The part brings salt solution to the tip of an air atomiser, where a ring of air tears it into mist. z is measured upward from the tip, in mm.

- Air cap: 1.5 orifice ending at z 0, and a reamed 10 bore on the same axis above z 4. Air comes down this bore at 3 bar; the ring of air must be even.
- Body: flat face at z 12; a 6.2 seal seat from z 13 to 15, with a lead-in below; then an M6 thread to z 22.5, which opens into a 3 bore.
- Seal: O-ring 4.5 x 1.
- A 1.2 metering needle comes down the middle and tapers to 0.2 at z 3.9.
- Flow 1 to 10 ml/min; 7 bar if blocked.
- Mildly acidic solution; users unscrew it for cleaning.
- 30 a year.

An even ring of air needs the tip centred better than a thread can do it. The nozzle therefore carries a 9.97 mm guide that fits the cap's 10 mm bore. The fit lets it sit 0.015 mm off centre, in a gap of 0.2 mm round the 1.1 mm tip.

Air must pass the guide, so two flats are milled 8 mm apart. They open 8 mm², ten times the 0.8 mm² at the tip, and also take a spanner.

It is turned from 316 for the acid. The orifice is 0.4 mm. A 2 mm bore and a 1.6 mm throat come down from above, so the fine drill cuts only 2.7 mm; the needle has room in both.

A collar seats on the body's face. Above it the O-ring lies in a 4.6 mm groove, where the 6.2 mm seat squeezes it by 20 %, and M6 thread follows.

The model, in CadQuery:

```python
"""Liquid nozzle."""

import math
import cadquery as cq

SPIGOT_Z = 12
RELIEF_W = 2
NOZZLE_FLATS = 8
RING_LEAD_L = 1
NOZZLE_TIP_D, NOZZLE_TIP_L, NOZZLE_CONE_D, NOZZLE_COLLAR_D, NOZZLE_TOP = 1.1, 2, 6, 9, 21
GUIDE_BORE = 10
GUIDE_D = 9.97
GUIDE_Z = (5, 9)
NOZZLE_BORE = 2
NOZZLE_BORE_Z = 4.2
LIQUID_ORIFICE = 0.4
NOZZLE_RELIEF_D = 4.6
NOZZLE_GLAND_Z = (SPIGOT_Z + RING_LEAD_L, SPIGOT_Z + RING_LEAD_L + RELIEF_W)  # a collar keeps the ring above the lead-in under pressure
THROAT_D, THROAT_Z = 1.6, 3.1  # keeps the orifice short
LEAD_IN = 0.5


def spun(*profile):
    """The solid that a closed (r, z) profile gives about z."""
    return cq.Workplane("XZ").polyline(profile).close().revolve(360, (0, 0), (0, 1))


def drill_point(d):
    return d / 2 / math.tan(math.radians(59))


def drill(d, depth):
    return spun((0, 0), (d / 2, 0), (d / 2, -depth), (0, -depth - drill_point(d)))


tip, cone, collar, relief = NOZZLE_TIP_D / 2, NOZZLE_CONE_D / 2, NOZZLE_COLLAR_D / 2, NOZZLE_RELIEF_D / 2
nozzle = (
    spun((0, 0), (tip, 0), (tip, NOZZLE_TIP_L), (cone, GUIDE_Z[0]), (GUIDE_D / 2 - 0.3, GUIDE_Z[0]), (GUIDE_D / 2, GUIDE_Z[0] + 0.3), (GUIDE_D / 2, GUIDE_Z[1]),
         (collar, GUIDE_Z[1]), (collar, SPIGOT_Z), (3, SPIGOT_Z), (3, NOZZLE_GLAND_Z[0]), (relief, NOZZLE_GLAND_Z[0]),
         (relief, NOZZLE_GLAND_Z[1]), (3, NOZZLE_GLAND_Z[1]), (3, NOZZLE_TOP - LEAD_IN), (3 - LEAD_IN, NOZZLE_TOP), (0, NOZZLE_TOP))
    .intersect(cq.Workplane("XY").box(NOZZLE_FLATS, GUIDE_BORE, NOZZLE_TOP, centered=(True, True, False)))
    .cut(drill(NOZZLE_BORE, NOZZLE_TOP - NOZZLE_BORE_Z).translate((0, 0, NOZZLE_TOP)))
    .cut(drill(THROAT_D, NOZZLE_TOP - THROAT_Z).translate((0, 0, NOZZLE_TOP)))
    .cut(cq.Workplane("XY").circle(LIQUID_ORIFICE / 2).extrude(NOZZLE_TOP))
)

result = nozzle
```
